- The soft face of a toy claw's finger. Two of them hold 100 g between them, each pressed with as little as 1.9 N.
- Datum: the outer face of the finger's plate, at the middle of its slot.
- Plate: 1.8 mm thick and 17 mm high, running 23 mm one way along the finger and 19.5 mm the other.
- Slot: 6.1 mm wide, open at the top and bottom of the plate. Behind it is room 10.9 mm wide and 1.95 mm deep. The finger's shells close it 5.8 mm above and below the middle.
- With the claw shut, the two pads meet 4.2 mm in front of the plate.
- One finger may press with 10 N. Skin contact, indoor use.
- 80,000 a year.

Friction is what counts. Holding 1 N between two pads at 1.9 N each needs a coefficient of 0.26, and TPE gives that with room to spare. It also moulds in an ordinary press.

The face has ten upright teeth at 2.5 mm pitch, 2.7 mm deep with flat tips about 0.55 mm wide. They bend round small or uneven things. Their tips stand 4.2 mm off the plate, where the other pad meets them. The pad is 20 mm high, so it overlaps the plate by 1.5 mm above and below and the soft edge touches first.

A T-shaped key on the back slides into the slot and needs no glue. It is 11.4 mm high, so the shells leave it 0.1 mm at each end. The pad is the same above and below its middle, so one tool serves both fingers.

CAD program (CadQuery, mm):

```python
"""Grip pad, drawn from the finger's rear pin: x runs along the finger to its tip, y out of the plate and z along the pad's height. The brief's datum is at (84.5, 13.3, 0)."""

import cadquery as cq

PLATE = (11.5, 13.3)
KEY_H = 5.7
PAD_X, PAD_TEETH, PAD_PITCH, PAD_H, PAD_TIP = 84.5, 10, 2.5, 20, 17.5


def corners(outline, z, inset):
    """The corners of a counterclockwise outline at height z, moved inward by inset."""
    points, found = [cq.Vector(x, y, z) for x, y in outline], []
    for before, point, after in zip(points[-1:] + points[:-1], points, points[1:] + points[:1]):
        u, v = (point - before).normalized(), (after - point).normalized()
        n, m = cq.Vector(-u.y, u.x, 0), cq.Vector(-v.y, v.x, 0)
        found.append(point + (n + m) * (inset / (1 + n.dot(m))))
    return found


def polygon_face(points):
    return cq.Face.makeFromWires(cq.Wire.makePolygon(points, close=True))


def stack(outline, *levels):
    """An outline extruded through levels (z, inset), with true planes for the draft."""
    rings = [corners(outline, z, inset) for z, inset in levels]
    faces = [polygon_face(rings[0]), polygon_face(rings[-1])]
    for low, high in zip(rings, rings[1:]):
        for k in range(len(low)):
            faces.append(polygon_face([low[k - 1], low[k], high[k], high[k - 1]]))
    return cq.Workplane(obj=cq.Solid.makeSolid(cq.Shell.makeShell(faces)))


x0, valley = PAD_X - PAD_TEETH * PAD_PITCH / 2, PAD_TIP - 2.7
teeth = [
    (x0 + (k + f) * PAD_PITCH, y)
    for k in range(PAD_TEETH)
    for f, y in ((0.06, valley), (0.39, PAD_TIP), (0.61, PAD_TIP), (0.94, valley))
]
pad_outline = [(teeth[0][0], PLATE[1]), (teeth[-1][0], PLATE[1]), *reversed(teeth)]

key_side = [(5.4, 9.6), (5.4, PLATE[0] - 0.05), (3, PLATE[0] - 0.05), (3, PLATE[1] + 0.6)]
pad_key = [(PAD_X + x, y) for x, y in key_side] + [(PAD_X - x, y) for x, y in reversed(key_side)]

pad = stack(pad_outline, (-PAD_H / 2, 0.1), (0, 0), (PAD_H / 2, 0.1))
key = stack(pad_key, (-KEY_H, 0.06), (0, 0), (KEY_H, 0.06))

result = pad.union(key)
```
